- Carries the cell under a small quadcopter and supports its controller from below.
- Datum: craft's middle at floor level, y rearward, z up; the craft stands on z 0.
- Cell: 11.5 wide, 42 long, 5.5 to 6.5 thick; underside z 3.2, front end y −14.9. It slides in from the rear by hand; 2.6 N in a crash.
- A foam pad, 6 × 20 × 3, is supplied to press on the cell; its rear end is skived to 0.6 over the last 5, so that the cell slides in under it.
- Chassis: flat at z 12.4, M1.2 × 4 screws from below at (±2.9, ±12.8).
- Controller: two foam strips 1.4 × 7 × 1 under its board at x ±7.3, underside z 13.9, to be squeezed to 0.7.
- USB plug, 10.6 along y by 8.5, comes from below at x 10.2.
- Two 1.6 battery leads pass rearward at x −8, z 7.4 and 9; spare their solder joints.
- 100 a year.

One sleeve does three jobs: it holds the cell, squeezes the controller's foam and relieves the battery leads. It is PETG, filament printed on its rail, so that the rail and its spring tail lie along the layers. Supports carry the roof.

The slot is 12 × 7.2 mm. The foam hangs from a roof at z 11.2, which leaves it 2.5 mm over the thinnest cell and 1.5 mm over the thickest. It presses the cell down in front of a 0.6 mm lip on the tail; even a 6.5 mm cell passes over that lip with 0.1 mm to spare. Stops over the full height hold the front end.

The sides are arched open between two hoops, for the USB plug and a screwdriver. Ledges rise to z 13.2 and squeeze the strips by 30%. Screw heads sit in 1.2 mm counterbores, clear of the soft pouch. A side clip grips both leads.

The part in build123d (millimetres):

```python
"""Battery holder."""

from build123d import *

FROM_BELOW = Rot(180, 0, 0)
CLEAR_D = 1.4
UNDER_HEAD = 0.8  # what each screw clamps; the chassis is 2.6 thick here, so 2.6 of the screw, 2.2 diameters, hold in it and 0.6 stands out above
LEAD_IN = 0.3
PLAY = 0.2
BARB = 0.5  # how far each snap catches: twice what a print strays
BASE_Z = 12.4
SINK_D = 2.6
TRAY_SCREW_X, TRAY_SCREW_Y = 2.9, 12.8
FC_Z = 13.9
PAD_X = 7.3
PAD_W = 1.4
PAD_L = 7
PAD_GAP = 0.7
BATTERY_WIRE_D = 1.6
CELL_W, CELL_H, CELL_L, CELL_Y, CELL_Z = 11.5, 6, 42, -14.9, 3.2
CELL_PLAY, CELL_HEADROOM, STOP_X, TRAY_WALL = 0.25, 1.2, 2.6, 1.2
FLOOR_T, HOOP_L, PLATE_L, ARCH_Z, ARCH_Y = 1.6, 2, 5.2, 8.2, 11  # the sides are open under this height, for the USB plug
RAIL_W, TAIL_W, LIP_RISE, LIP_RAMP = 3, 8, 0.6, 1.4  # the rail under the whole cell, and its lip behind the cell's tail
SPINE_W, TIE_W, MOUTH = 6, 1.6, 0.6
LEAD_Z = 8.2


def both_sides(half):
    """A closed outline from its right half."""
    return half + [(-x, y) for x, y in reversed(half) if x]


side, ceiling, floor, end = CELL_W / 2 + CELL_PLAY, CELL_Z + CELL_H + CELL_HEADROOM, CELL_Z - FLOOR_T, TRAY_WALL - CELL_Y
outer, roof, tail, ledge_z = side + TRAY_WALL, BASE_Z - TRAY_WALL, CELL_Y + CELL_L + PLAY, FC_Z - PAD_GAP
with BuildPart() as tray:
    with BuildSketch(Plane.XZ):  # a sleeve round the cell
        Polygon(*both_sides([(outer - LEAD_IN, floor), (outer, floor + LEAD_IN), (outer, BASE_Z)]), align=None)
        Polygon(*both_sides([(side, CELL_Z), (side, ceiling)]), align=None, mode=Mode.SUBTRACT)
    extrude(amount=end, both=True)
    chamfer([edge for edge in tray.faces().sort_by(Axis.Y)[-1].inner_wires()[0].edges() if edge.center().Z > CELL_Z + PLAY], MOUTH)
    with BuildSketch(Plane.YZ):  # an arch leaves two hoops; a driver and the USB plug pass between them
        Polygon(*both_sides([(end - HOOP_L, floor), (end - HOOP_L, CELL_Z), (ARCH_Y, ARCH_Z)]), align=None)
    extrude(amount=outer, both=True, mode=Mode.SUBTRACT)
    with BuildSketch(Plane.YZ):  # room for the foam, between the two screw plates
        Polygon(*both_sides([(end - PLATE_L, ceiling), (end - PLATE_L - roof + ceiling, roof)]), align=None)
    extrude(amount=side, both=True, mode=Mode.SUBTRACT)
    with BuildSketch(Plane.XY.offset(ceiling)):  # four windows leave a spine, tied to the sides
        length = end - PLATE_L - roof + ceiling - TIE_W / 2
        with GridLocations(side + SPINE_W / 2, length + TIE_W, 2, 2):
            Rectangle(side - SPINE_W / 2, length)
    extrude(amount=BASE_Z - ceiling, mode=Mode.SUBTRACT)
    with BuildSketch(Plane.XY.offset(floor)):  # a rail joins the two floors, and runs on as a spring tail
        Polygon(*both_sides([(RAIL_W / 2, -end), (RAIL_W / 2, end), (TAIL_W / 2, end), (RAIL_W / 2, tail), (RAIL_W / 2, tail + LIP_RISE + LIP_RAMP)]), align=None)
    extrude(amount=FLOOR_T)
    with BuildSketch(Plane.YZ):  # the cell rides over the tail's lip, and the foam presses it down behind
        Polygon((tail, CELL_Z), (tail + LIP_RISE + LIP_RAMP, CELL_Z), (tail + LIP_RISE, CELL_Z + LIP_RISE), (tail + LIP_RISE / 3, CELL_Z + LIP_RISE), align=None)
    extrude(amount=RAIL_W / 2, both=True)
    with Locations((0, -end, CELL_Z)), GridLocations(STOP_X + side, 0, 2, 1):  # stops over the cell's whole height
        Box(side - STOP_X, TRAY_WALL, ceiling - CELL_Z, align=(Align.CENTER, Align.MIN, Align.MIN))
    with BuildSketch(Plane.XZ):  # ledges carry the controller's foam, and take the pull on its plugs
        inside, outside = PAD_X - PAD_W / 2, PAD_X + PAD_W / 2
        Polygon((inside, ceiling), (outer, ceiling), (outside, roof), (outside, ledge_z), (inside, ledge_z), align=None)
        mirror(about=Plane.YZ)
    extrude(amount=PAD_L / 2 + LEAD_IN, both=True)
    with BuildSketch(Plane((-outer, end, LEAD_Z), (-1, 0, 0), (0, 1, 0))):  # a clip relieves the battery leads' solder joints
        wire, jaw = BATTERY_WIRE_D, BATTERY_WIRE_D + TRAY_WALL
        Polygon((0, -wire), (0, -wire - jaw - PLAY), (jaw, -wire - PLAY), (jaw, wire + 2 * BARB), (wire, wire + 2 * BARB), (wire - BARB, wire + BARB / 2), (wire, wire - BARB / 2), (wire, -wire), align=None)
    extrude(amount=-HOOP_L)
    with Locations(Pos(0, 0, ceiling) * FROM_BELOW), GridLocations(2 * TRAY_SCREW_X, 2 * TRAY_SCREW_Y, 2, 2):  # heads lie sunk, clear of the pouch
        CounterBoreHole(CLEAR_D / 2, SINK_D / 2, BASE_Z - UNDER_HEAD - ceiling, BASE_Z - ceiling)

result = tray.part
```
